- Purpose: turn a jack's lowering control shut as soon as the hand lets go.
- It works round an upright post, 18 mm in diameter, above a flat face. To open, the post turns 180 degrees clockwise, seen from above.
- Torque on the post: at least 0.35 N m when shut, at most 1 N m when open.
- A 5 mm cross pin in the post, its axis 44 mm above the face, sticks out 31 mm from the post's axis and can be pushed by the spring.
- A fixed upright tube, 114.3 mm in diameter, has its surface 23.3 mm from the post's axis and can take the reaction. When shut, the pin's end rests against this tube; seen from above, the pin then points 38 degrees clockwise of the line from the post's axis to the tube's.
- The coils must stay below the pin.
- Splashed with oil and water. 1,500 a year.

A torsion spring fits round the post and needs no anchor: one end leans on the tube, the other on the pin. It is of 2 mm spring wire and, fitted with the post shut, has 16 coils of 23 mm mean diameter. Its rate is 206,000 x 2⁴ / (64 x 23 x 16) = 140 N mm per radian. Fitted half a turn wound, it gives 0.44 N m shut and 0.88 open. The model shows it in that fitted state. It must be made with half a coil less, 15.5 coils of 23.7 mm mean diameter; made as drawn, it would give no torque when shut. Bending stress with the post open is about 1,120 MPa, which hard-drawn spring wire can bear.

The coils are left-handed, so opening winds them tighter. The half turn of opening takes the bore from 21 to about 20.3 mm, still clear of the post. The pitch of 2.3 mm leaves gaps for the extra half turn.

The lower end is a straight 45 mm leg that lies against the tube. The upper end turns up into a 16 mm hook that stands well past the pin, so it does not slip off as it leans. Zinc flake protects the wire without the hydrogen of electroplating.

The model, in CadQuery:

```python
"""Lever spring. Left-hand coils, which opening winds tighter, between a straight leg and an upright hook.

Drawn as fitted with the post shut, half a turn wound; free, it has half a coil less.
The post's axis is z, and z = 0 is the axis of the leg's wire, 1 mm above the flat face.
"""

from math import acos, asin, atan2, cos, degrees, hypot, pi, sin
import cadquery as cq

RELEASE_X = -66
RELEASE_Y = 46
TANK_D = 114.3
NEEDLE_HEAD = 18
ROD_PIN = 5
ROD_PIN_L = 40
TORSION_WIRE = 2
TORSION_R = 11.5
TORSION_COILS = 16
TORSION_PITCH = 2.3
TORSION_LEG, TORSION_HOOK, TORSION_BEND = 45, 16, 3
RELEASE_R, TANK_AZIMUTH = hypot(RELEASE_X, RELEASE_Y), degrees(atan2(-RELEASE_Y, -RELEASE_X)) % 360
PIN_CORNER = hypot(ROD_PIN_L - NEEDLE_HEAD / 2, ROD_PIN / 2)
PIN_AZIMUTH = TANK_AZIMUTH - degrees(acos((RELEASE_R**2 + PIN_CORNER**2 - TANK_D**2 / 4) / (2 * RELEASE_R * PIN_CORNER)) + asin(ROD_PIN / 2 / PIN_CORNER))
LEG_AZIMUTH = TANK_AZIMUTH - degrees(acos((TORSION_R + (TANK_D + TORSION_WIRE) / 2) / RELEASE_R))
HOOK_AZIMUTH = PIN_AZIMUTH + degrees(atan2(TORSION_BEND, TORSION_R) - asin((ROD_PIN + TORSION_WIRE) / 2 / hypot(TORSION_R, TORSION_BEND)))
TORSION_ANGLE = 360 * TORSION_COILS + LEG_AZIMUTH - HOOK_AZIMUTH
TORSION_H = TORSION_PITCH * TORSION_ANGLE / 360

coils = cq.Wire.makeHelix(TORSION_PITCH, TORSION_H, TORSION_R, lefthand=True)
hook = (
    cq.Workplane("YZ", origin=(TORSION_R, 0, 0))
    .threePointArc(
        (-TORSION_BEND * sin(pi / 4), TORSION_BEND * (1 - cos(pi / 4))),
        (-TORSION_BEND, TORSION_BEND),
    )
    .lineTo(-TORSION_BEND, TORSION_HOOK)
)

wire = cq.Workplane("XZ", origin=(TORSION_R, 0, 0)).circle(TORSION_WIRE / 2)
leg = wire.extrude(-TORSION_LEG)
coil_body = (
    cq.Workplane("XZ", origin=(TORSION_R, 0, 0))
    .circle(TORSION_WIRE / 2)
    .sweep(coils, isFrenet=True)
)
hook_body = (
    cq.Workplane("XZ", origin=(TORSION_R, 0, 0))
    .circle(TORSION_WIRE / 2)
    .sweep(hook)
    .rotate((0, 0, 0), (0, 0, 1), -TORSION_ANGLE)
    .translate((0, 0, TORSION_H))
)

result = leg.union(coil_body).union(hook_body)
```
